- Holds a guide roller at the right distance from a 6 mm carriage plate.
- Datum: the plate's face. The roller's middle must run 28.5 mm from it.
- The roller's steel hub ends in a hexagon, 13 mm across flats, whose end face is 13 mm from the roller's middle.
- The screw's hole in the hub is 0.8 mm off the hexagon's middle, so turning the hexagon shifts the roller.
- One M6 screw passes through plate, this part and hub, and clamps all three.
- A 13 mm spanner turns the hexagon to set the roller, and must reach it from the side.
- The roller pushes sideways with up to 70 N.
- 1,200 a year.

The distance to fill is 28.5 − 13 = 15.5 mm, and that is the length. It sets how far the carriage stands from its track, so the two end faces are what matters.

A plain sleeve is enough, turned and parted off from 6061-T6 bar. At 1,200 a year a bar-fed lathe makes it in one short cycle. The bore is 6.1 mm, close on the M6 screw, so the sleeve stays centred on it. Friction between the clamped faces keeps the roller from shifting sideways: with the screw tightened to 5 kN and a friction of 0.15 they hold 750 N, against 70 N.

The outside is 12 mm. A wide seat resists tilting, as the 70 N acts 28.5 mm from the plate and makes 2 N·m. It is narrower than the hexagon but sits 0.8 mm off its middle, so it can stand up to 0.3 mm past a flat. A spanner thinner than the hexagon's 7 mm still clears it. The outer edges have 0.3 mm chamfers, so no burr lifts the seat there. Drilling and parting off would leave a burr on sharp edges of the bore too, and that can lift the seat just as well. So both ends of the bore have the same 0.3 mm chamfer.

The part in build123d (millimetres):

```python
"""Roller spacer."""

from build123d import *

STANDING = (Align.CENTER, Align.CENTER, Align.MIN)
AXLE_HOLE = 6.1  # for the screws that wheels and rollers turn on
ROLLER_W = 11
ROLLER_GAP = 0.5  # between the tyre and the hub's hexagon
ROLLER_HEX = 7  # the hexagon's height, for a 13 mm spanner
ROLLER_SEAT = ROLLER_W / 2 + ROLLER_GAP + ROLLER_HEX
MAST_X = -68
CARRIAGE_X = -96.5
SPACER_D, SPACER_L = 12, MAST_X - ROLLER_SEAT - CARRIAGE_X


def rod(d, z0, z1, mode=Mode.ADD):
    with Locations((0, 0, z0)):
        Cylinder(d / 2, z1 - z0, align=STANDING, mode=mode)


def bore(d, z0, z1):
    rod(d, z0, z1, Mode.SUBTRACT)


d = SPACER_D
hole = AXLE_HOLE
length = SPACER_L

with BuildPart() as tube:
    rod(d, 0, length)
    bore(hole, 0, length)
    chamfer(tube.edges().filter_by(GeomType.CIRCLE), 0.3)  # outside and in the bore, so that no burr lifts the seat

result = tube.part
```
